- Hinge eye for the cargo door of a drone; two carry each door.
- The door is flat ASA sheet, 1.5 mm thick. Datum: its outer face and top edge.
- Hinge axis: 4.5 mm outside that face and 5 mm below the top edge, along the door.
- The eye's end bears on a fixed bulkhead, 0.5 mm beyond the end of the door.
- The pin comes through the bulkhead. Its 3.95 mm shoulder reaches 0.8 mm past the bulkhead's face, followed by 5 mm of M3 thread. It must tighten firmly and turn with the door.
- Springs under the pin's head pull on the thread with 80 N all the time. The door swings through 100°.
- Outdoors.
- 160 a year.

The steady 80 N pull decides the inside of this part. A thread cut in plastic would creep, so a brass M3 insert, 6 mm long, takes the pin. It sits 0.8 mm deep in a 4 mm hole, and the pin's shoulder must enter that recess to tighten against the brass. In a plain 4 mm hole it could jam first: the 3.95 mm shoulder would have only 0.05 mm of play, and a printed hole can come out 0.2 mm small. The hole is therefore opened to 4.4 mm for the first 0.8 mm, which leaves at least 0.25 mm of play. This is done at both ends so that one lug still suits either end of a door; 1.8 mm of wall remains there.

The body is printed in PA12. An 8 mm round eye, 10 mm long, leaves 2 mm of wall round the hole. A solid block under it sets the axis 4.5 mm off the door.

Screws through a 1.5 mm door would leave heads inside the bay, so the lug is bonded on. Its foot is 10 x 15 mm and, with 0.5 mm beyond the door's end, gives about 140 mm² of glue. It stops 4 mm above the axis, short of the door's edge, and runs 11 mm below it as a 1.5 mm thick tongue. That length resists peeling when the door is swung.

The model, in OpenSCAD:

```openscad
// Door lug. The hole for the pin's insert runs along x; the face at z = 0 is
// bonded to the door. y points up from the hinge axis, which lies 5 mm below
// the door's top edge.

$fn = 96;

INSERT_D = 4;
RECESS_D = 4.4;  // lets the pin's 3.95 mm shoulder through to the insert, even if the hole prints small
RECESS_L = 0.8;
HALF_W = 165;
HINGE_Y = 169.5;
HINGE_R = 4;
HINGE_L = 10;
eps = 0.01;

stand = HINGE_Y - HALF_W;

module block(x0, x1, y0, y1, z0, z1) {
    translate([x0, y0, z0])
        cube([x1 - x0, y1 - y0, z1 - z0]);
}

// along x, centred on the hinge axis
module rod(d, length) {
    translate([0, 0, stand])
        rotate([0, 90, 0])
            cylinder(d = d, h = length, center = true);
}

difference() {
    union() {
        block(-HINGE_L / 2, HINGE_L / 2, -11, HINGE_R, 0, 1.5);
        block(-HINGE_L / 2, HINGE_L / 2, -HINGE_R, HINGE_R, 0, stand);
        rod(2 * HINGE_R, HINGE_L);
    }
    rod(INSERT_D, HINGE_L + 2 * eps);
    for (s = [1, -1])  // at both ends, so that the lug suits either end of a door
        translate([s * (HINGE_L - RECESS_L + eps) / 2, 0, 0])
            rod(RECESS_D, RECESS_L + eps);
}
```
